The steel base of a lift table has an opening in its end wall, through which fitters reach the drive screw. This part closes it. Heights are from the top of the base plate, widths from the middle.

- The opening is 300 mm wide and runs from the base plate up to 135 mm.
- The wall is flat and flush with the base plate's end. It has two M6 threads, 165 mm either side of the middle and 120 mm up.
- Outside the wall at least 60 mm are free for the cover, the hand and the key. Inside, the lowered drive comes to 10 mm from the wall's outer face.
- It carries no load. It keeps out dust and dropped screws, and is taken off for inspection with one hand key.
- Quantity: 120 a year.

With no load to carry, the cover only has to stay flat and survive handling. A 2 mm S235 sheet does that at under 1 kg, light enough to hold in one hand while the screws go in.

It measures 360 × 152 mm. That laps the wall by 30 mm at each side, which takes in the threads at 165 mm, and by 12 mm at the top. At the bottom it reaches 5 mm below the base plate's top and closes the joint there, so a dropped screw can't roll in.

Two 6.6 mm holes match the wall's threads, and the corners are rounded to 6 mm for the hands that take it off. It is laser-cut in one go and painted. A folded rim would stiffen it, but nothing here asks for that, and it would add a second operation.

The part in CadQuery (millimetres):

```python
"""Service cover. x from the middle, y up from the floor: the base plate's top lies at y = BASE_TOP, which is 225."""

import cadquery as cq

DECK = 190
PAD = (710, 50, 20)
SHEET = 2
BASE_Z = DECK + PAD[2]
BASE_T = 15
BASE_TOP = BASE_Z + BASE_T
OPENING, COVER_SCREWS = (150, 360), ((-165, 345), (165, 345))
FREE_HOLE = {3: 3.4, 4: 4.5, 5: 5.5, 6: 6.6, 8: 9, 10: 11, 12: 13.5, 16: 17.5}

y0, y1 = BASE_TOP - 5, OPENING[1] + 12

result = (
    cq.Workplane("XY")
    .box(2 * (OPENING[0] + 30), y1 - y0, SHEET)
    .edges("|Z")
    .fillet(6)
    .translate((0, (y0 + y1) / 2, 0))
    .faces(">Z")
    .workplane(origin=(0, 0, 0))
    .pushPoints(COVER_SCREWS)
    .hole(FREE_HOLE[6])
)
```
